Needed: the cross member of a small dosing gantry. A PTFE carriage slides directly on its outside, and its drive belt should be hidden from fumes and fingers.

Datum: the belt's centre line; y to the rear, z up.
- Length between the two end flanges: 742 mm. The flanges are 52 by 58 mm and can be drilled to suit.
- Belt: 6 mm wide, standing on edge, with runs at y ±6.5.
- A clamp on the rear run travels with the carriage. It fills y 1 to 7, 19 mm high, and y 7 to 11.4, 17 mm high. From there a rib, z -8.5 to 1.5, goes out to the rear and drives the carriage.
- Carriage with its gear: 0.7 kg, centred 60 mm in front of the axis. The gear, 90 mm in front, may sink 0.5 mm at mid-span.
- Fumes rise mainly at the front.
- 200 a year.

A constant section with an inner channel calls for an extrusion. At 148 m a year a die for so small a section pays back, even one built as for a hollow section, and 6063 presses cleanly into thin walls.

The section is 30 by 30 mm. Its channel is 18 by 25 mm for the clamp's front, with a lower pocket behind for the rest. The only opening is a 4 mm slit at the back, z -6 to -2, away from the fumes.

The slit is so narrow to keep fingers out. The clamp's 10 mm rib would need 11 mm, and behind a slot of that width ISO 13857 asks for 100 mm, but the belt runs 8 mm behind the rear face. Up to 4 mm it asks for only 2 mm, and just above that for 10 mm, so the slit's tolerance lies all below 4 mm. So narrow a slit needs a die built like one for a hollow section.

The clamp's designer is asked to thin the rib to 3 mm, z -5.5 to -2.5, which leaves it 0.5 mm above and below. The two screws that hold the carriage to the clamp become M3 x 6, so that their holes end short of the rib; they would cut it through. The flange's designer is asked to centre the home switch, which looks along the slit, on z -4.

A slit beam is stiff in bending but weak in twist. With I about 42,200 mm⁴, 7 N at mid-span bends it 0.02 mm. Twist matters more: 7 N at 60 mm turns the middle by about 0.0012 rad, or 0.1 mm at the gear. The front wall is 6 mm thick and gives most of that stiffness.

Each sawn end has four M3 threads in the thick corners, 12 mm from the axis both ways. A black PTFE coat is the carriage's running surface.

The model, in OpenSCAD:

```openscad
// Beam.
// An extrusion, slit at the back for the belt's anchor; the slit is narrow enough to keep fingers from the belt.

$fn = 96;
eps = 0.01;

SIDES = [-1, 1];
PITCH = 0.5;  // of an M3 thread

function corners(x, y) = [for (i = SIDES, j = SIDES) [i * x, j * y]];

UPRIGHT_IN = 371;
BEAM = 30;
BEAM_WALL = 2.5;
BEAM_WAY = 18;
BEAM_SLIT = [-6, -2];  // z; if it were wider than 4, a finger could reach the belt
BEAM_PORTS = corners(12, 12);

inside = BEAM - 2 * BEAM_WALL;

module rounded_rectangle(x, y, r) {
    offset(r = r)
        square([x - 2 * r, y - 2 * r], center = true);
}

// A hole from the origin down along -z.
module hole(d, depth) {
    translate([0, 0, -depth])
        cylinder(d = d, h = depth + eps);
}

module blind_thread(size, depth) {
    hole(size, depth);
    hole(size - PITCH, depth + 2 * PITCH);
}

module profile() {
    difference() {
        rounded_rectangle(BEAM, BEAM, 1);
        rounded_rectangle(BEAM_WAY, inside, 1);
        translate([inside / 4, 0])
            rounded_rectangle(inside / 2, BEAM_WAY, 1);
        translate([0, BEAM_SLIT[0]])
            square([BEAM, BEAM_SLIT[1] - BEAM_SLIT[0]]);
    }
}

module beam() {
    difference() {
        rotate([90, 0, 90])
            linear_extrude(height = 2 * UPRIGHT_IN, center = true)
                profile();
        for (s = SIDES, p = BEAM_PORTS)
            translate([s * UPRIGHT_IN, p[0], p[1]])
                rotate([0, s * 90, 0])
                    blind_thread(3, 10);
    }
}

beam();
```
